A quadcopter's folding propeller has two loose blades on a hub. Design the blade for the rotors that turn counter-clockwise seen from above.

- Propeller diameter 279 mm; each blade pivots 8 mm from the shaft on a 3 mm shoulder screw.
- Two blades together lift 4.1 N in the hover and 9.5 N at 7,000 rpm.
- The hub's two faces are 3.4 mm apart and reach 3.7 mm round the pivot.
- A curved washer, 3.2 × 6 mm, presses with 3 N when squeezed to 0.55 mm. It must hold the blade flat on the hub, yet let it swing about 100° each way for folding.
- Spin alone has to straighten the blade.
- Rain, grit and −20 to 50 °C.
- 48,000 a year, all closely alike in weight.

At 48,000 a year, with weight that must repeat, the blade is injection moulded. PA6-GF30 gives the stiffness.

The root is a disc 8.4 mm across and 3.2 mm thick, 0.2 mm less than the hub's gap. A recess 0.35 mm deep adds to that play and gives the washer its 0.55 mm. The hole is 3.12 mm, free on the screw.

With about 5 g centred 63 mm out, the blade pulls with some 170 N at 7,000 rpm, which swings it straight. Half of full thrust, 4.75 N acting near 98 mm, bends the neck just outside the hub: about 45 MPa with the pull, before any relief from spin. The neck stays about 3 mm thick there, with a short rib on top.

Plan width peaks near 26 mm at a radius of 39 mm. Pitch falls from about 18° there to 10° at 111 mm, since the outer blade moves faster. The nose is round. The tail is never thinner than 0.7 mm, so that the filled nylon reaches the tip.

CAD program (build123d, mm):

```python
"""CCW blade."""

import math
from functools import cache
from build123d import *

PROP_R = 139.5
PIVOT_X = 8
PIVOT_D = 3
BLADE_T = 3.2
BLADE_WASHER = (3.2, 6, 0.1, 0.85)
BLADE_RECESS = 0.35
BLADE = [(9, -3.7, 3.7, 0, 0, 3.1, 2.8, 2.6, 0), (15, -3.7, 4.2, 0, 0.1, 3, 2.2, 2.2, 0), (19.5, -4.6, 7.3, -0.8, 0.9, 2.8, 1, 1.4, 0.2), (25, -7.6, 11, -2.8, 1.5, 2.4, 0.85, 1.1, 0.6),
         (31.5, -11.4, 12.2, -5.5, 1.8, 2.1, 0.85, 1, 1.1), (39, -13, 12.6, -6.6, 1.8, 1.9, 0.85, 1, 1.4), (48, -12.3, 13.2, -6.2, 1.8, 1.8, 0.85, 1, 1.4), (69, -9.4, 14, -4.4, 1.8, 1.6, 0.75, 0.9, 1.3),
         (90, -6.3, 15, -2.8, 1.8, 1.45, 0.7, 0.85, 1.2), (111, -3.4, 15.5, -1.5, 1.8, 1.3, 0.7, 0.85, 1), (121, -2.7, 14.4, -1, 1.7, 1.25, 0.7, 0.85, 0.8), (129, -2.4, 10.5, -0.6, 1.3, 1.15, 0.7, 0.85, 0.6),
         (PROP_R, -2.4, 2.5, -0.1, 0.5, 1, 0.7, 0.85, 0.2)]


def tan(degrees):
    return math.tan(math.radians(degrees))


def cut(*tools):
    add(list(tools), mode=Mode.SUBTRACT)


def rod(a, b, d, end=None):
    a, b = Vector(a), Vector(b)
    plane, length = Plane(a, z_dir=b - a), (b - a).length
    return Solid.make_cylinder(d / 2, length, plane) if end in (None, d) else Solid.make_cone(d / 2, end / 2, length, plane)


def post(x, y, z0, z1, d, draft=0):
    """A round boss or hole, d across at z0, that narrows toward z1."""
    return rod((x, y, z0), (x, y, z1), d, d - 2 * abs(z1 - z0) * tan(draft))


def turned(profile, x=0, y=0):
    """A solid of revolution about an upright axis, from corners (r, z[, radius])."""
    return Solid.revolve(Face(outline(profile, 0, "y")), 360, Axis.Z).moved(Pos(x, y))


def inset(points, by):
    """The polygon with each side moved inward; corner radii follow."""
    corners, out = [Vector(p[0], p[1]) for p in points], []
    sense = math.copysign(1, sum(a.cross(b).Z for a, b in zip(corners, corners[1:] + corners[:1])))
    for k, p in enumerate(points):
        u, v = (corners[k] - corners[k - 1]).normalized(), (corners[(k + 1) % len(points)] - corners[k]).normalized()
        q = corners[k] + Vector(-u.Y - v.Y, u.X + v.X) * (sense * by / (1 + u.dot(v)))
        out.append((q.X, q.Y, max(p[2] - by * math.copysign(1, sense * u.cross(v).Z), 0.1)) if len(p) > 2 else (q.X, q.Y))
    return out


def spot(u, v, w, axis):
    return Vector({"x": (w, u, v), "y": (u, w, v), "z": (u, v, w)}[axis])


def outline(points, level, axis="z", crown=None):
    """A closed wire square to the axis, from corners (u, v[, radius]). crown: the number of a corner through which an arc joins its neighbours."""
    corners, runs, edges = [spot(p[0], p[1], level, axis) for p in points], [], []
    for k, p in enumerate(points):
        here = corners[k]
        if len(p) < 3:
            runs.append([here])
            continue
        u, v = (corners[k - 1] - here).normalized(), (corners[(k + 1) % len(points)] - here).normalized()
        half = math.acos(u.dot(v)) / 2
        runs.append([here + u * (p[2] / math.tan(half)), here + (u + v).normalized() * (p[2] / math.sin(half) - p[2]), here + v * (p[2] / math.tan(half))])
    if crown:
        runs[crown - 1:crown + 2] = [corners[crown - 1:crown + 2]]
    for run, following in zip(runs, runs[1:] + runs[:1]):
        if len(run) == 3:
            edges.append(Edge.make_three_point_arc(*run))
        if (following[0] - run[-1]).length > 1e-6:
            edges.append(Edge.make_line(run[-1], following[0]))
    return Wire(edges)


def stack(levels, axis="z"):
    """A solid ruled through outlines: (level, corners), ..."""
    return Solid.make_loft([outline(points, level, axis) for level, points in levels], ruled=True)


def prism(points, a, b, draft=0, axis="z"):
    """The outline at a, drawn along the axis to b and narrowing on the way."""
    if not draft:
        return Solid.extrude(Face(outline(points, a, axis)), spot(0, 0, b - a, axis))
    return stack([(a, points), (b, inset(points, abs(b - a) * tan(draft)))], axis)


def row_at(rows, s):
    """The sizes at station s, on curves through the rows that never overshoot them."""
    rates = [[(v - u) / (b[0] - a[0]) for u, v in zip(a, b)] for a, b in zip(rows, rows[1:])]
    slopes = [rates[0], *([2 * p * q / (p + q) if p * q > 0 else 0 for p, q in zip(a, b)] for a, b in zip(rates, rates[1:])), rates[-1]]
    k = min(max(sum(r[0] <= s for r in rows) - 1, 0), len(rows) - 2)
    h = rows[k + 1][0] - rows[k][0]
    t = (s - rows[k][0]) / h
    return [(1 + 2 * t) * (1 - t) ** 2 * a + t * (1 - t) ** 2 * h * p + t * t * (3 - 2 * t) * b + t * t * (t - 1) * h * q
            for a, b, p, q in zip(rows[k], rows[k + 1], slopes[k], slopes[k + 1])]


def flowing(rows, section, count):
    """A smooth solid through sections at even stations."""
    first, last = rows[0][0], rows[-1][0]
    return Solid.make_loft([section(*row_at(rows, first + (last - first) * k / (count - 1))) for k in range(count)])


def mean_line(x, trail, lead, trail_z, lead_z, thick, tail, nose, camber):
    """The section's tail, its thickest place, and the centre of its nose."""
    x, lead = x - PIVOT_X, lead - nose / 2
    return [Vector(x, trail, trail_z), Vector(x, 0.42 * trail + 0.58 * lead, 0.42 * trail_z + 0.58 * lead_z + camber), Vector(x, lead, lead_z)]


def blade_section(*row):
    mean, (thick, tail, nose) = mean_line(*row), row[5:8]
    back, face = ([p + Vector(0, 0, s * t / 2) for p, t in zip(mean, (tail, thick, nose))] for s in (1, -1))
    return Wire([Edge.make_spline(back), Edge.make_three_point_arc(back[2], mean[2] + Vector(0, 0.45 * nose, 0), face[2]), Edge.make_spline(face[::-1]), Edge.make_line(face[0], back[0])])


@cache
def make_ccw_blade():
    """Drawn about its pivot."""
    with BuildPart() as blade:
        add(flowing(BLADE, blade_section, 30))
        add(turned([(0, -BLADE_T / 2), (4.15, -BLADE_T / 2), (4.2, 0), (4.15, BLADE_T / 2), (0, BLADE_T / 2)]))
        # The rib that stiffens the neck
        add([prism([(4, -2.6), (10, -1.6, 1.3), (10, 1.6, 1.3), (4, 2.6)], 0.5, BLADE_T / 2 + 0.1, 5).cut(post(0, 0, 0, 3, 8.3))])
        Hole(PIVOT_D / 2 + 0.06)
        cut(post(0, 0, BLADE_T / 2 - BLADE_RECESS, BLADE_T, BLADE_WASHER[1] + 0.3))
    return blade.part


result = make_ccw_blade()
```
